This door closes the drives and controls of a rack server and swings down to open. Heights are from its pivot axis, depths from the case's front face, widths from the opening's centre.

- Opening: 232 mm wide, from 8.5 below to 136 above. Shut, the door is flush with the front.
- Pivots: a 4 mm shoulder screw on each jamb, 7 deep.
- Travel: 95 degrees, ended by two more 4 mm screws on the jambs, 36 above the pivots and 7 deep.
- A wall lies 17.2 deep. It has a 4 mm wide slot 114.6 to each side, from 11 below to 42.5 above, through which the door may reach.
- Lock: 16 mm shank with flats 13.5 apart, on the centre line, 115 above.
- Strike: 40 wide, 129 to 136 above, front face 6.6 deep.
- Lamps 94.6 left, 67 to 81 above, must show through.
- Indoor use; 20,000 a year.

The door needs two pivots, a definite stop and a view of the lamps, and all of it can come from one blank. I use 1.2 mm DC01, pierced and folded in a progressive die, then powder coated.

The front is 230.4 x 142.2 mm. That leaves 0.8 mm at the sides and top for paint and washers, and 1.5 mm at the sill.

Each side fold grows into a quadrant of 42.5 mm radius, which passes through the wall's slot. A 4.4 mm wide arc at 36 mm radius runs on the stop screw and ends at 95 degrees, so no separate stay is needed. The upper and lower lips are 6.6 mm deep, so the upper one meets the strike just as the front comes flush.

Two windows are cut out. The slanted bar between them, 42 mm wide measured level, keeps metal round the lock hole, whose flats stop the lock from turning.

The part in FreeCAD (millimetres):

```python
"""Door. x runs from the opening's centre, y up from 30 below the pivot axis, z forward from the back of the 1.2 mm front: a depth d lies at z = 1.2 - d."""

import math
import FreeCAD as App
import Part
from FreeCAD import Vector

DOOR_T = 1.2
RELIEF = 1.5
FIT = 0.4
MOUTH_W = 232
SILL_Z = 21.5
LINTEL_Z = 166
GAP = 0.8
SILL_GAP = 1.5
JAMB = 12.5
DOOR_LIP = 6.6
PIVOT_Y = 7
PIVOT_Z = 30
PIVOT_D = 4
DOOR_OPEN, STAY_R, STAY_RIM, STAY_END = 95, 36, 6.5, 5.5  # a slotted quadrant on each side runs on a stop screw
WINDOW_X, WINDOW_Z, WINDOW_R = (-99, 82), (52, 139), 3.5
BAR_X, BAR_W, BAR_LEAN = -10, 42, 30  # the slanted bar, at the windows' top
LOCK_Z = 145
LOCK_D = 16
LOCK_FLAT = 13.5
LOCK_HEAD = 22
BOTH = (-1, 1)


def polar(radius, angle):
    return radius * math.cos(angle), radius * math.sin(angle)


def line(a, b):
    return Part.LineSegment(a, b).toShape()


def arc(a, b, c):
    return Part.Arc(a, b, c).toShape()


def prism(edges, direction):
    return Part.Face(Part.Wire(edges)).extrude(direction)


def rounded(points, radius):
    corners = [Vector(x, y, 0) for x, y in points]
    solid = Part.Face(Part.makePolygon(corners + corners[:1])).extrude(Vector(0, 0, DOOR_T))
    return solid.makeFillet(radius, [e for e in solid.Edges if e.BoundBox.ZLength > DOOR_T / 2])


def flange(side, at, span, high, t=DOOR_T):
    """A fold on the side "+x", "-y", ...: its outer face at `at`, its tip at z = high."""
    out = int(side[0] + "1")

    def point(inset, z):
        u = at - out * inset
        return Vector(u, span[0], z) if side[1] == "x" else Vector(span[0], u, z)

    def bend_middle(radius):
        du, dz = polar(radius, math.pi / 4)
        return point(2 * t - du, dz - t)

    length = span[1] - span[0]
    return prism(
        [
            line(point(3 * t, t), point(2 * t, t)),
            arc(point(2 * t, t), bend_middle(2 * t), point(0, -t)),
            line(point(0, -t), point(0, high)),
            line(point(0, high), point(t, high)),
            line(point(t, high), point(t, -t)),
            arc(point(t, -t), bend_middle(t), point(2 * t, 0)),
            line(point(2 * t, 0), point(3 * t, 0)),
            line(point(3 * t, 0), point(3 * t, t)),
        ],
        Vector(0, length, 0) if side[1] == "x" else Vector(length, 0, 0),
    )


def lock_hole():
    width = LOCK_FLAT + FIT
    flats = Part.makeBox(width, LOCK_HEAD, DOOR_T, Vector(-width / 2, LOCK_Z - LOCK_HEAD / 2, 0))
    return Part.makeCylinder((LOCK_D + FIT) / 2, DOOR_T, Vector(0, LOCK_Z, 0)).common(flats)


half, low, high, bend = MOUTH_W / 2 - GAP, SILL_Z + SILL_GAP, LINTEL_Z - GAP, 2 * DOOR_T
(x0, x1), (z0, z1), lean = WINDOW_X, WINDOW_Z, math.tan(math.radians(BAR_LEAN))


def quadrant():
    """Centred on the pivot."""
    rim, top, tilt = STAY_R + STAY_RIM, PIVOT_Y - bend - RELIEF, math.radians(DOOR_OPEN - 90)
    x = -DOOR_T / 2
    a = Vector(x, (top * math.sin(tilt) - STAY_END) / math.cos(tilt), top)
    b = Vector(x, math.sqrt(rim**2 - top**2), top)
    c = Vector(x, *polar(rim, -math.radians(DOOR_OPEN) - math.asin(STAY_END / rim)))
    solid = prism(
        [line(a, b), arc(b, Vector(x, *polar(rim, -math.pi / 4)), c), line(c, a)],
        Vector(DOOR_T, 0, 0),
    )
    corners = [e for e in solid.Edges if e.BoundBox.XLength > DOOR_T / 2 and e.CenterOfMass.y < 0]
    return solid.makeFillet(1.5, corners)


def stay_slot():
    """Centred on the pivot."""
    r = (PIVOT_D + FIT) / 2
    start = FIT / 2 / STAY_R - math.radians(DOOR_OPEN)
    y, z = polar(STAY_R, start)

    def point(radius, angle):
        return Vector(-DOOR_T, *polar(radius, angle))

    inner, outer = STAY_R - r, STAY_R + r
    return prism(
        [
            arc(point(inner, start), point(inner, start / 2), point(inner, 0)),
            arc(point(inner, 0), Vector(-DOOR_T, STAY_R, r), point(outer, 0)),
            arc(point(outer, 0), point(outer, start / 2), point(outer, start)),
            arc(
                point(outer, start),
                Vector(-DOOR_T, y + r * math.sin(start), z - r * math.cos(start)),
                point(inner, start),
            ),
        ],
        Vector(2 * DOOR_T, 0, 0),
    )


door = Part.makeBox(2 * (half - bend), high - low - 2 * bend, DOOR_T, Vector(bend - half, low + bend, 0))
door = door.cut(rounded([(x0, z0), (BAR_X + (z1 - z0) * lean, z0), (BAR_X, z1), (x0, z1)], WINDOW_R))
door = door.cut(rounded([(BAR_X + BAR_W, z1), (x1, z1 - (x1 - BAR_X - BAR_W) / lean), (x1, z1)], WINDOW_R))
door = door.cut(lock_hole())
for s, side in zip(BOTH, ("-x", "+x")):
    door = door.fuse(flange(side, s * half, (low + bend, high - bend), DOOR_T - JAMB))
for side, at in (("-y", low), ("+y", high)):
    door = door.fuse(flange(side, at, (bend + RELIEF - half, half - bend - RELIEF), DOOR_T - DOOR_LIP))
door = door.removeSplitter()
for s in BOTH:
    cheek = Vector(s * (half - DOOR_T / 2), PIVOT_Z, DOOR_T - PIVOT_Y)
    pivot = Part.makeCylinder((PIVOT_D + FIT) / 2, 2 * DOOR_T, cheek - Vector(DOOR_T, 0, 0), Vector(1, 0, 0))
    door = door.fuse(quadrant().translated(cheek)).removeSplitter()
    door = door.cut(pivot).cut(stay_slot().translated(cheek))

result = door.removeSplitter()
Part.show(result)
```
